A floor-cleaning robot has a dust drawer that a caretaker draws out backward with a hand in each side. We need the recess for the left hand. It closes an opening 96 mm long and 33 mm high in the drawer's 3 mm ABS shell, which leans inward by 11° toward the top. From the machine's centre plane, the shell's outer face is about 228 mm away at the opening's front end, 223 at its middle and 198 at its rear end. A finger lip, 3 mm thick, sits behind the opening's upper edge and reaches 8 mm above it. It also hangs 11 mm below that edge, which leaves 22 mm of height for the fingers to enter. The frame's side stands at 140 mm and must not be touched as the drawer slides. Dust adds up to 40 N to the drawer, shared by two hands. 2,000 a year.

The hand needs a closed cup that also keeps dust out of the drawer, and the shell is ABS. An ABS cup can be solvent-cemented to it with no screws in sight, and at 2,000 a year it is injection-moulded.

The cup's floor lies 167 mm from the centre plane. That gives about 56 mm of depth at the middle of the opening and, with a 2.5 mm floor, leaves 24 mm to the frame. The pocket is slightly larger than the opening, so its edges hide behind the shell. At the top it runs about 14 mm above the opening and clears the finger lip by some 5 mm.

A flange round the cup, 118 × 92 mm overall and 2.5 mm thick, follows the shell's curve with 0.1 mm for cement. It spreads the pull over a wide joint. The pocket is drawn straight out sideways and has 1.5° of draft.

The model, in CadQuery:

```python
"""Left pull."""

import math
import cadquery as cq

WAIST = ((280, -297, 302, 270, 178, 173), (571, -236, 245, 214, 131, 108))
END_CROWN, SIDE_CROWN = 3000, 8000
SEAM_X = -9
WALL = 3
GLUE = 0.1
WAIST_TOP = WAIST[-1][0]
DRAWER_TOP = 567
PULL_X = (-196, -100)
PULL_Z = (477, 510)
PULL_FLOOR = 167


def rectangle(x0, x1, z0, z1, r, y):
    """A rounded rectangle of (x, z), drawn at y and facing -Y."""
    sketch = cq.Sketch().rect(x1 - x0, z1 - z0).vertices().fillet(r)
    return cq.Workplane("XZ", origin=((x0 + x1) / 2, y, (z0 + z1) / 2)).placeSketch(sketch)


def row_at(rows, z):
    a, b = rows
    return [u + (v - u) * (z - a[0]) / (b[0] - a[0]) for u, v in zip(a, b)]


def plan(z, tail, nose, half, rear_r, front_r, inset=0):
    """The body's outline at one height: crowned ends and sides, joined by round corners."""
    side, quarters = cq.Vector(SEAM_X, half - SIDE_CROWN, z), []
    for s, tip, r in ((1, nose, front_r), (-1, tail, rear_r)):
        end = cq.Vector(tip - s * END_CROWN, 0, z)
        x, y = tip - s * r, half - r
        for _ in range(8):
            y = side.y + math.sqrt((SIDE_CROWN - r) ** 2 - (x - side.x) ** 2)
            x = end.x + s * math.sqrt((END_CROWN - r) ** 2 - y ** 2)
        centre = cq.Vector(x, y, z)
        a, b = (centre - end).normalized(), (centre - side).normalized()
        quarters.append([centre + way.normalized() * (r - inset) for way in (a, a + b, b)])
    left = [*quarters[0], cq.Vector(SEAM_X, half - inset, z), *quarters[1][::-1]]
    right = [cq.Vector(p.x, -p.y, z) for p in left[::-1]]
    points = [*left, cq.Vector(tail + inset, 0, z), *right, cq.Vector(nose - inset, 0, z), left[0]]
    return cq.Wire.assembleEdges([cq.Edge.makeThreePointArc(*points[i:i + 3]) for i in range(0, 16, 2)])


def tier(rows, z0, z1, inset=0.0):
    """The solid inside a tier's skin between two heights, set in by inset."""
    wires = [plan(*row_at(rows, z), inset) for z in (z0, z1)]
    return cq.Workplane(obj=cq.Solid.makeLoft(wires, True))


def pull_pocket(grow):
    return rectangle(
        PULL_X[0] - 2 - grow, PULL_X[1] + 2 + grow, PULL_Z[0] - 2 - grow, PULL_Z[1] + 14 + grow, 6 + grow, 250
    ).extrude(250 - PULL_FLOOR + grow, taper=1.5)


def make_left_pull():
    """Drawn along Y, cemented behind the shell."""
    return (
        rectangle(PULL_X[0] - 8, PULL_X[1] + 14, PULL_Z[0] - 14, DRAWER_TOP - 12, 6, 250)
        .extrude(100)
        .cut(tier(WAIST, 440, WAIST_TOP, WALL + 2.6))
        .union(pull_pocket(2.5))
        .intersect(tier(WAIST, 440, WAIST_TOP, WALL + GLUE))
        .cut(pull_pocket(0))
    )


result = make_left_pull()
```
